This part carries everything else on a palm-sized four-rotor craft, shields its blades at the sides and stands on the ground. From the centre of the rotor square, four upright motors, 8.5 x 20 mm, sit at x and y = ±26.9 mm; each turns a 40 mm propeller just above its top and has a twisted lead 1.4 mm thick. Four grommets, 2.8 mm in bore and 2.9 mm high as fitted, sit 18.3 mm out on the x and y axes, with a 1.4 mm screw down each. A battery 58 x 16 x 7.6 mm, up to 17.2 x 8.4 mm when swollen, slides in from behind until its 10.8 mm wide collar stops it, and is held down by foam under the flight board, which the grommets carry. Two 1.3 mm cover pegs enter at x = -37.6, y = ±4.4 mm, beside a light board 5.6 x 7.5 x 0.8 mm. The outer edge takes 10 N knocks. We need 40,000 a year, as light as possible.

The knocks call for a material that bends and springs back, and the mass for thin walls, so the frame is one polypropylene injection moulding with 0.8 mm ducts. The bore is 41.8 mm at its foot and leaves the blade tips about 1 mm.

All of it draws along the vertical axis. Faces where the mould halves slide shut lean 3 degrees, which is why the battery straps and motor legs taper. Because a drafted seat would grip a motor at one end only, undrafted ribs 8.3 mm across hold the can at two heights.

The battery stands on its edge between the ducts, in two straps with flared mouths; flat, it would reach up to 2 mm into the ducts' airflow. Each motor's stirrup doubles as a landing foot. Forks with a 1.2 mm slot pinch the leads under the struts and the duct walls. The screw holes in the posts are blind, so a screw cannot pierce the battery below.

The part in CadQuery (millimetres):

```python
"""Frame."""

import math
import cadquery as cq

MOTOR_XY = 26.9  # 76 across the diagonal
ARM = MOTOR_XY * math.sqrt(2)
DRAFT = 0.8
SLOPE = math.tan(math.radians(DRAFT))
SHUT_OFF = 3  # degrees, wherever the halves of a mould slide shut on each other
SHUT = math.tan(math.radians(SHUT_OFF))
DUCT_LOW, DUCT_FLARE, DUCT_TOP = 21.3, 28.0, 30.0
DUCT_BORE_R, DUCT_WALL, LIP_R, LIP_H = 20.9, 0.8, 23.1, 0.7
DUCT_LEAN = 0.15  # the wall opens by so much up to the flare
STRUT_TOP, STRUT_ROOT, STRUT_CREST = 24.2, 1.3, 0.9
PAD_W, PAD_H, PAD_PROUD = 2.6, 3.4, 0.4  # where a strut meets its duct
SLEEVE_R, SLEEVE_BORE, COLLAR_LOW, COLLAR_TOP, LEAD_IN = 5.2, 8.45, 15.7, 24.3, 0.25
CRUSH = 0.2  # by so much the sharp ribs in the motor seats are tight on the diameter
COLLAR_RIBS, LEG_RIBS, GRIP_RIB_L = (30, 150, 210, 330), (90, 270), 3.0
LEG_W = 5.8  # at the collar; the legs narrow by the shut-off angle
FOOT_FLAT_R, FOOT_WALL = 1.0, 1.5  # the stirrup is thickest in its middle
MOTOR_Z, LEDGE = 4.5, 0.6  # the can stands on ledges in the stirrup
FORKS, PRONG_T, PRONG_TIP = [(8.6, 2.0), (DUCT_BORE_R + DUCT_WALL / 2, DUCT_WALL)], 0.9, 18.7  # hold the motor leads: radius, length
FORK_GAP, FORK_MOUTH, THROAT_Z = 1.2, 1.9, 19.6  # the twisted pair, 1.4 across, is pressed in and pinched
BRIDGE_AT, BRIDGE_R, BRIDGE_T, BRIDGE_H, BRIDGE_BLEND, BRIDGE_SWEEP = 37.5, 18.5, 1.1, 4.0, 1.0, 72
BRIDGE_LOW, REAR_LOW = 22.1, 23.2  # the rear bridge stands higher, for the cell to pass
BRIDGES = {0: BRIDGE_LOW, 90: BRIDGE_LOW, 180: REAR_LOW, 270: BRIDGE_LOW}
REAR_TOP = REAR_LOW + BRIDGE_H
DECK, WEB_T, RAIL_TOP = 24.2, 1.3, 23.7  # top of the webs between the ducts, and of what lies under the board
POST_AT = 18.3  # the 25.9 mm square of whoop flight boards, turned 45 degrees
SHOULDER_D, SHOULDER_Z, POST_LOW, POST_D = 4.2, 24.6, 22.2, 2.8
PILOT_D, PILOT_LOW = 1.1, 23.7  # blind, so that no screw can reach the cell
WELL = 2 * POST_AT - SHOULDER_D - 0.1  # the square between the posts
CAGE_LOW, CAGE_WALL, CAGE_W, CELL_ROOF = 4.8, 1.0, 8.4, 23.0
RAIL_LOW, RAIL_T = 21.3, 0.8
STRAP_W, STRAPS = 7.0, (-11.2, 3.5)  # at the foot
MOUTH_L, MOUTH_FLARE = 1.2, 0.3  # lead-in at each edge of a strap
PEG_X = -37.6
PEG_Y = 4.4
PEG_D = 1.3
PEG_PLAY = 0.2
SOCKET_D = 3.0
LAMP_BOX, LAMP_TOP = (-38.3, -34.3, 7.2), 28.0  # tail light pocket on the rear bridge: from x, to x, width
LAMP_X, LAMP_FLOOR, LAMP_ROOM = -35.2, 24.0, (1.5, 4.4)  # its board's back face, its floor, room for the LED
CELL_T = 7.6
CELL_LOW = CAGE_LOW + CAGE_WALL
CAN_D = 8.5
BOARD_T = 0.8
GROMMET_TOP = 27.5
LAMP_W = 5.6
SCREW_D = 1.4
POSTS = [(POST_AT, 0), (0, POST_AT), (-POST_AT, 0), (0, -POST_AT)]
PEGS = [(PEG_X, PEG_Y), (PEG_X, -PEG_Y)]


def turned(*profile):
    """A solid of revolution about z through (r, z) corners."""
    return cq.Workplane("XZ").polyline(profile).close().revolve(360, (0, 0, 0), (0, 1, 0))


def drafted(x, y, length, width, wide_z, narrow_z, slope=SLOPE):
    """A block about (x, y) that narrows by the draft from one height to the other."""
    less = 2 * slope * abs(wide_z - narrow_z)
    return (
        cq.Workplane("XY", origin=(x, y, wide_z))
        .rect(length, width)
        .workplane(offset=narrow_z - wide_z)
        .rect(length - less, width - less)
        .loft(ruled=True)
    )


def pin(d, wide_z, narrow_z):
    """A round pin on the z axis that narrows by the draft from one height to the other."""
    return turned((0, wide_z), (d / 2, wide_z), (d / 2 - SLOPE * abs(wide_z - narrow_z), narrow_z), (0, narrow_z))


def wedge(x, length, at_z, to_z, slope):
    """All that lies between two faces across x, which are a length apart at one height and lean apart by slope toward the other."""
    half, more = length / 2, slope * abs(to_z - at_z)
    return (
        cq.Workplane("XZ")
        .polyline([(x - half, at_z), (x + half, at_z), (x + half + more, to_z), (x - half - more, to_z)])
        .close()
        .extrude(POST_AT, both=True)
    )


def crush_rib(tip_r, low, high, half_angle, way):
    """A sharp rib in a bore, its edge on +x; beyond high (way 1) or low (way -1) it runs out into the wall."""
    depth = 0.6
    half = depth * math.tan(math.radians(half_angle))
    stations = [(low, 0), (high, 0), (high + 4 * depth, depth)] if way > 0 else [(low - 4 * depth, depth), (low, 0), (high, 0)]
    sections = [
        cq.Wire.makePolygon(
            [cq.Vector(tip_r + back_by + x, y, z) for x, y in ((0, 0), (depth, -half), (depth, half))], close=True
        )
        for z, back_by in stations
    ]
    return cq.Workplane(obj=cq.Solid.makeLoft(sections, True))


def on_rotors():
    """The four duct axes, x pointing outboard."""
    return cq.Workplane("XY").polarArray(ARM, 45, 360, 4)


def sleeve_room():
    """The motor's seat, with its ledges and the hollow of the stirrup. The can is gripped at two heights, on ribs without draft."""
    bore = SLEEVE_BORE / 2
    mouth = bore + 0.7 * SLOPE * (COLLAR_TOP - MOTOR_Z)
    room = (
        cq.Workplane("YZ")
        .moveTo(LEDGE - bore, MOTOR_Z)
        .lineTo(bore - LEDGE, MOTOR_Z)
        .radiusArc((FOOT_FLAT_R, FOOT_WALL), bore - LEDGE)
        .lineTo(-FOOT_FLAT_R, FOOT_WALL)
        .radiusArc((LEDGE - bore, MOTOR_Z), bore - LEDGE)
        .close()
        .extrude(bore, both=True)
        .intersect(pin(SLEEVE_BORE - 0.1, MOTOR_Z, 0))
        .union(turned((0, MOTOR_Z), (bore, MOTOR_Z), (mouth, COLLAR_TOP - 2 * LEAD_IN), (mouth + LEAD_IN, COLLAR_TOP), (0, COLLAR_TOP)))
    )
    for angles, low in ((COLLAR_RIBS, COLLAR_LOW), (LEG_RIBS, MOTOR_Z)):
        rib = crush_rib((CAN_D - CRUSH) / 2, low, low + GRIP_RIB_L, 45, 1)
        for angle in angles:
            room = room.cut(rib.rotate((0, 0, 0), (0, 0, 1), angle))
    return room.cut(sleeve_windows())


def sleeve_windows():
    """What is open under the collar, on each side of the legs."""
    return (
        cq.Workplane("XZ")
        .polyline([(LEG_W / 2, COLLAR_LOW), (LEG_W / 2 - SHUT * (COLLAR_LOW + 1), -1), (CAN_D, -1), (CAN_D, COLLAR_LOW)])
        .close()
        .extrude(CAN_D, both=True)
        .mirror("YZ", union=True)
    )


def sleeve():
    """Collar, two legs and the stirrup that is the landing foot."""
    ankle = SLEEVE_R - 0.7 * SLOPE * (DUCT_LOW - MOTOR_Z)
    return (
        cq.Workplane("XZ")
        .moveTo(ankle, MOTOR_Z)
        .lineTo(SLEEVE_R, DUCT_LOW)
        .lineTo(SLEEVE_R - SLOPE * (COLLAR_TOP - DUCT_LOW), COLLAR_TOP)
        .lineTo(0, COLLAR_TOP)
        .lineTo(0, 0)
        .lineTo(FOOT_FLAT_R, 0)
        .radiusArc((ankle, MOTOR_Z), -MOTOR_Z - 0.2)
        .close()
        .revolve(360, (0, 0, 0), (0, 1, 0))
        .cut(sleeve_windows())
    )


def fork(x, length):
    """Two pinching prongs under a strut, their tips pointed for the leads to enter."""
    gap, back = FORK_GAP / 2, FORK_GAP / 2 + PRONG_T
    return (
        cq.Workplane("YZ", origin=(x, 0, 0))
        .polyline([(gap, DUCT_LOW), (gap + SLOPE * (DUCT_LOW - THROAT_Z), THROAT_Z), (FORK_MOUTH / 2, PRONG_TIP), (back - 0.25, PRONG_TIP),
                   (back - 0.05, PRONG_TIP + 0.5), (back, DUCT_LOW)])
        .close()
        .extrude(length, both=True)
        .mirror("XZ", union=True)
        .intersect(wedge(x, length, DUCT_LOW, PRONG_TIP, -SLOPE))
    )


def duct():
    """One duct with its struts, sleeve and lead forks; x points outboard."""
    inner, outer = DUCT_BORE_R + DUCT_LEAN, DUCT_BORE_R + DUCT_WALL + DUCT_LEAN
    unit = (
        cq.Workplane("XZ")
        .moveTo(inner, DUCT_FLARE)
        .lineTo(DUCT_BORE_R, DUCT_LOW)
        .lineTo(DUCT_BORE_R + DUCT_WALL, DUCT_LOW)
        .lineTo(outer, DUCT_FLARE)
        .radiusArc((LIP_R, DUCT_TOP - LIP_H), 1.6)
        .lineTo(LIP_R, DUCT_TOP - 0.2)
        .lineTo(LIP_R - 0.2, DUCT_TOP)
        .lineTo(LIP_R - LIP_H, DUCT_TOP)
        .radiusArc((inner, DUCT_FLARE), -2.6)
        .close()
        .revolve(360, (0, 0, 0), (0, 1, 0))
        .union(sleeve())
    )
    strut = (
        cq.Workplane("YZ", origin=(SLEEVE_R - 1, 0, 0))
        .polyline([(-STRUT_ROOT / 2, DUCT_LOW), (STRUT_ROOT / 2, DUCT_LOW), (STRUT_CREST / 2, STRUT_TOP), (-STRUT_CREST / 2, STRUT_TOP)])
        .close()
        .extrude(DUCT_BORE_R - SLEEVE_R + 1)
    )
    pad = (
        cq.Sketch()
        .polygon([(-PAD_W / 2, DUCT_LOW), (PAD_W / 2, DUCT_LOW), (PAD_W / 2 - 0.2, DUCT_LOW + PAD_H), (0.2 - PAD_W / 2, DUCT_LOW + PAD_H),
                  (-PAD_W / 2, DUCT_LOW)])
        .vertices(">Y")
        .fillet(0.7)
    )
    strut = strut.union(cq.Workplane("YZ", origin=(DUCT_BORE_R - PAD_PROUD, 0, 0)).placeSketch(pad).extrude(2 * PAD_PROUD))
    for angle in range(0, 360, 90):
        unit = unit.union(strut.rotate((0, 0, 0), (0, 0, 1), angle))
    radius, length = FORKS[0]  # a bar across the strut carries the inner fork
    unit = unit.union(drafted(-radius, 0, length, FORK_GAP + 2 * PRONG_T, DUCT_LOW, DUCT_LOW + 1))
    for radius, length in FORKS:
        unit = unit.union(fork(-radius, length))
    return unit.cut(sleeve_room())


def under_lip(blend_z=None):
    """All that lies below a duct's lip: the ribs that carry the lip end on it, and blend into a bridge whose top is at blend_z."""
    top, low = DUCT_TOP - LIP_H, blend_z or DUCT_LOW
    foot = LIP_R + SHUT * (top - low)
    apron = [(foot + 2 * BRIDGE_BLEND, DUCT_LOW), (foot + 2 * BRIDGE_BLEND, low)] if blend_z else []
    section = cq.Sketch().polygon([(0, DUCT_LOW), *apron, (foot, low), (LIP_R, top), (0, top), (0, DUCT_LOW)])
    if blend_z:
        section = section.vertices(cq.selectors.NearestToPointSelector((foot, low, 0))).fillet(BRIDGE_BLEND)
    return cq.Workplane("XZ").placeSketch(section).revolve(360, (0, 0, 0), (0, 1, 0))


def between_lips():
    """What lies open between the ducts: down to the bridges, to the webs, and to the ribs under the board."""
    top, reach = DUCT_TOP - LIP_H, BRIDGE_AT - MOTOR_XY + 7
    room = (
        drafted(0, 0, 2 * MOTOR_XY, 2 * MOTOR_XY, top, DECK, SHUT)
        .union(drafted(0, 0, WELL, WELL, DECK, RAIL_TOP, SHUT))
        .cut(on_rotors().eachpoint(under_lip()))
    )
    for angle, low in BRIDGES.items():
        over_bridge = drafted(MOTOR_XY + reach / 2 - 1, 0, reach + 2, MOTOR_XY, top, low + BRIDGE_H, SHUT)
        for y in (MOTOR_XY, -MOTOR_XY):
            over_bridge = over_bridge.cut(under_lip(low + BRIDGE_H).translate((MOTOR_XY, y, 0)))
        room = room.union(over_bridge.rotate((0, 0, 0), (0, 0, 1), angle))
    return room


def inside_duct():
    """All that lies inside the middle of a duct's wall."""
    mid = DUCT_BORE_R + DUCT_WALL / 2
    return turned((0, DUCT_LOW), (mid, DUCT_LOW), (mid + DUCT_LEAN, DUCT_FLARE + 0.4), (LIP_R - LIP_H, DUCT_TOP - LIP_H + 0.1),
                  (LIP_R - LIP_H, DUCT_TOP + 1), (0, DUCT_TOP + 1))


def cage_section(more, top):
    """The corners of the cell's channel, grown by more, across y and z."""
    low = CELL_LOW - more
    return [(side * (CAGE_W / 2 + more + 0.7 * SLOPE * (z - CELL_LOW)), z) for side, z in ((-1, low), (1, low), (1, top), (-1, top))]


def strap_span(x):
    """All that lies between the edges of a strap."""
    return wedge(x, STRAP_W, CAGE_LOW, DECK, SHUT)


def cage_room():
    """The room between the rails, and in each strap the cell's channel with a lead-in at both edges."""
    half, flare = STRAP_W / 2, 2 * MOUTH_FLARE
    room = (
        cq.Workplane("YZ")
        .polyline(cage_section(flare, DECK))
        .close()
        .extrude(POST_AT, both=True)
        .intersect(wedge(0, WELL - 2, DECK, RAIL_LOW, -SHUT))
    )
    for x in STRAPS:
        room = room.cut(strap_span(x))
    for x in STRAPS:
        sections = [
            cq.Wire.makePolygon([cq.Vector(x + along, y, z) for y, z in cage_section(more, DECK)], close=True)
            for along, more in ((-half - MOUTH_L, flare), (MOUTH_L - half, 0), (half - MOUTH_L, 0), (half + MOUTH_L, flare))
        ]
        channel = cq.Workplane(obj=cq.Solid.makeLoft(sections, True))
        room = room.union(channel.intersect(strap_span(x)))
    return room


def lamp_pocket():
    """Slot for the tail light's board, room for its LED, and the holes for the canopy's pegs."""
    depth, width = LAMP_ROOM
    return (
        drafted(LAMP_X - BOARD_T / 2, 0, BOARD_T + 0.25, LAMP_W + 0.4, LAMP_TOP, LAMP_FLOOR)
        .union(drafted(LAMP_X - BOARD_T - depth / 2, 0, depth, width, LAMP_TOP, LAMP_FLOOR))
        .union(cq.Workplane("XY").pushPoints(PEGS).eachpoint(pin(PEG_D + PEG_PLAY, LAMP_TOP, LAMP_FLOOR)))
    )


def pilots():
    hole = turned((0, PILOT_LOW), (PILOT_D / 2 - 0.04, PILOT_LOW), (PILOT_D / 2 + 0.03, GROMMET_TOP - 0.3), (SCREW_D / 2, GROMMET_TOP), (0, GROMMET_TOP))
    return cq.Workplane("XY").pushPoints(POSTS).eachpoint(hole)


def ties():
    """Bridges, webs and diagonals between the ducts; each runs up to the lip where it meets one."""
    top, thin = DUCT_TOP - LIP_H, SLOPE * (DUCT_TOP - LIP_H - DUCT_LOW)
    walls = cq.Workplane("XY")
    for angle, low in BRIDGES.items():
        bridge = (
            cq.Workplane("XZ")
            .polyline([(BRIDGE_R - BRIDGE_T / 2 + thin, low), (BRIDGE_R + BRIDGE_T / 2 - thin, low), (BRIDGE_R + BRIDGE_T / 2, top), (BRIDGE_R - BRIDGE_T / 2, top)])
            .close()
            .revolve(BRIDGE_SWEEP, (0, 0, 0), (0, 1, 0))
            .rotate((0, 0, 0), (0, 0, 1), 180 - BRIDGE_SWEEP / 2)
            .translate((BRIDGE_AT + BRIDGE_R, 0, 0))
        )
        walls = walls.union(bridge.rotate((0, 0, 0), (0, 0, 1), angle))
    web = drafted(POST_AT, 0, WEB_T, POST_AT, top, DUCT_LOW)
    diagonal = drafted((ARM - DUCT_BORE_R + CELL_T / 2) / 2, 0, ARM - DUCT_BORE_R - CELL_T / 2, WEB_T, top, DUCT_LOW)
    for angle in range(0, 360, 90):
        walls = walls.union(web.rotate((0, 0, 0), (0, 0, 1), angle))
        walls = walls.union(diagonal.rotate((0, 0, 0), (0, 0, 1), angle + 45))
    return walls.cut(on_rotors().eachpoint(inside_duct()))


def cage():
    """Two rails from web to web, and the two straps that hang from them, all still solid."""
    channel = (
        cq.Workplane("YZ")
        .polyline(cage_section(2 * MOUTH_FLARE + RAIL_T, DECK))
        .close()
        .extrude(POST_AT, both=True)
        .cut(cq.Workplane("XY").box(3 * POST_AT, 3 * POST_AT, RAIL_LOW, centered=(True, True, False)))
    )
    corners = cage_section(CAGE_WALL, DECK)
    section = cq.Sketch().polygon([*corners, corners[0]]).vertices("<Y").fillet(CAGE_WALL)
    for x in STRAPS:
        strap = cq.Workplane("YZ").placeSketch(section).extrude(POST_AT, both=True)
        channel = channel.union(strap.intersect(strap_span(x)))
    return channel


def make_frame():
    box_from, box_to, box_w = LAMP_BOX
    frame = ties().union(cage()).cut(between_lips()).cut(cage_room())

    # the rails stand apart up to the webs
    apart = (
        cq.Workplane("YZ")
        .polyline(cage_section(2 * MOUTH_FLARE, DECK))
        .close()
        .extrude(POST_AT, both=True)
        .intersect(drafted(0, 0, 2 * POST_AT - WEB_T + 0.28, POST_AT, RAIL_LOW, DECK))
    )
    for x in STRAPS:
        apart = apart.cut(strap_span(x))
    frame = frame.cut(apart)

    post = turned((0, POST_LOW), (SHOULDER_D / 2 - 0.3, POST_LOW), (SHOULDER_D / 2, DECK), (SHOULDER_D / 2 - 0.02, SHOULDER_Z), (POST_D / 2 + 0.03, SHOULDER_Z),
                  (POST_D / 2, GROMMET_TOP - 0.2), (POST_D / 2 - 0.1, GROMMET_TOP), (0, GROMMET_TOP))
    frame = frame.union(cq.Workplane("XY").pushPoints(POSTS).eachpoint(post))
    for x in (POST_AT, -POST_AT):  # the webs arch over the cell
        frame = frame.cut(drafted(x, 0, SHOULDER_D + 0.4, CAGE_W + 4 * MOUTH_FLARE + 0.4, RAIL_LOW, CELL_ROOF))
    frame = frame.cut(pilots())

    for end in (REAR_LOW, LAMP_TOP):
        frame = frame.union(drafted((box_from + box_to) / 2, 0, box_to - box_from, box_w, REAR_TOP, end))
        frame = frame.union(cq.Workplane("XY").pushPoints(PEGS).eachpoint(pin(SOCKET_D, REAR_TOP, end)))
    frame = frame.cut(lamp_pocket())
    return frame.union(on_rotors().eachpoint(duct()))


result = make_frame()
```
